- Roofs one side cabinet of an air shower and carries the mains inlet, since the supply comes from above.
- Datum: the centre of the bay, an opening 350 mm wide (x) and 1,100 mm long (y) between frame tubes 50 mm wide.
- The tubes have pilot holes for 4.8 mm tapping screws at x ±185, y 0 and ±500.
- They also have 20 mm access holes at x ±192, which must be covered.
- Mains inlet: centre at x +135, y -395; flange 75 mm square on top, four M4 screws on a 60 mm square, a round hood of 46 mm below.
- An earth stud is welded underneath at x +115, y +130.
- The sheet must lift off upward for service, with the inlet on it.
- Room: the next roof sheet begins at x -207; the unit's side is at x +225.
- Nobody stands on it. Indoors, 5 to 40 °C.
- 200 a year.

Nothing but its own weight and the inlet rests on this cover, so it can be a flat sheet. It is 1.2 mm 304 stainless, laser cut in one pass with all its holes and not folded, so it lies flat on the tubes and lifts straight off. At 410 × 1,136 × 1.2 mm it weighs about 4.4 kg, which one person can lift. An earth stud can be welded to it directly.

The long edges lap the tubes by 30 mm. That takes them to 205 mm from the centre. The access holes reach 202 mm, so they are covered with 3 mm to spare, and 2 mm stays free to the next sheet. The ends have no such holes to cover and lap by 18 mm.

Six 5.5 mm holes match the pilot holes in the tubes. The inlet gets a 47 mm hole, 0.5 mm clear round its hood, and four of 4.5 mm. The corners are rounded to 3 mm.

The model, in CadQuery:

```python
"""Inlet roof sheet. The right cabinet's roof sheet, which takes the mains inlet."""

import cadquery as cq

WIDTH, DEPTH = 1700, 1200
DOORWAY_W = 800
TUBE = 50
SKIN = 1.2
INNER_X = DOORWAY_W / 2
OUTER_X = WIDTH / 2
BEARER_X = INNER_X + TUBE / 2
SIDE_RAIL_X = OUTER_X - TUBE / 2
CABINET_X = (INNER_X + OUTER_X) / 2
ROOF_LAP = 18
SIDE_ROOF_LAP = 30
ISOLATOR_Y = -420
MAINS_CONDUIT_YS = (ISOLATOR_Y + 25, ISOLATOR_Y - 25)
MAINS_XY = (760, MAINS_CONDUIT_YS[0])
MAINS_PITCH = 60
MAINS_BACK_D = 46
CLEAR = {3: 3.2, 3.5: 4, 4: 4.5, 4.8: 5.5, 5: 5.5, 6: 6.6, 8: 8.2}
ROOF_SCREW_SPAN = 1000
ROOF_SCREW_LAP = 10

MAINS_INLET = (MAINS_XY[0] - CABINET_X, MAINS_XY[1], SKIN)


def roof_sheet(width, screw_width):
    return (
        cq.Workplane("XY")
        .box(width, DEPTH - 2 * TUBE + 2 * ROOF_LAP, SKIN, centered=(True, True, False))
        .edges("|Z").fillet(3)
        .faces(">Z").workplane(origin=(0, 0, SKIN))
        .rarray(screw_width, ROOF_SCREW_SPAN / 2, 2, 3)
        .hole(CLEAR[4.8])
    )


def make_side_roof_sheet():
    clear_width = SIDE_RAIL_X - BEARER_X - TUBE
    return roof_sheet(clear_width + 2 * SIDE_ROOF_LAP, clear_width + 2 * ROOF_SCREW_LAP)


result = (
    make_side_roof_sheet()
    .faces(">Z").workplane(origin=MAINS_INLET)
    .hole(MAINS_BACK_D + 1)
    .faces(">Z").workplane(origin=MAINS_INLET)
    .rarray(MAINS_PITCH, MAINS_PITCH, 2, 2)
    .hole(CLEAR[4])
)
```
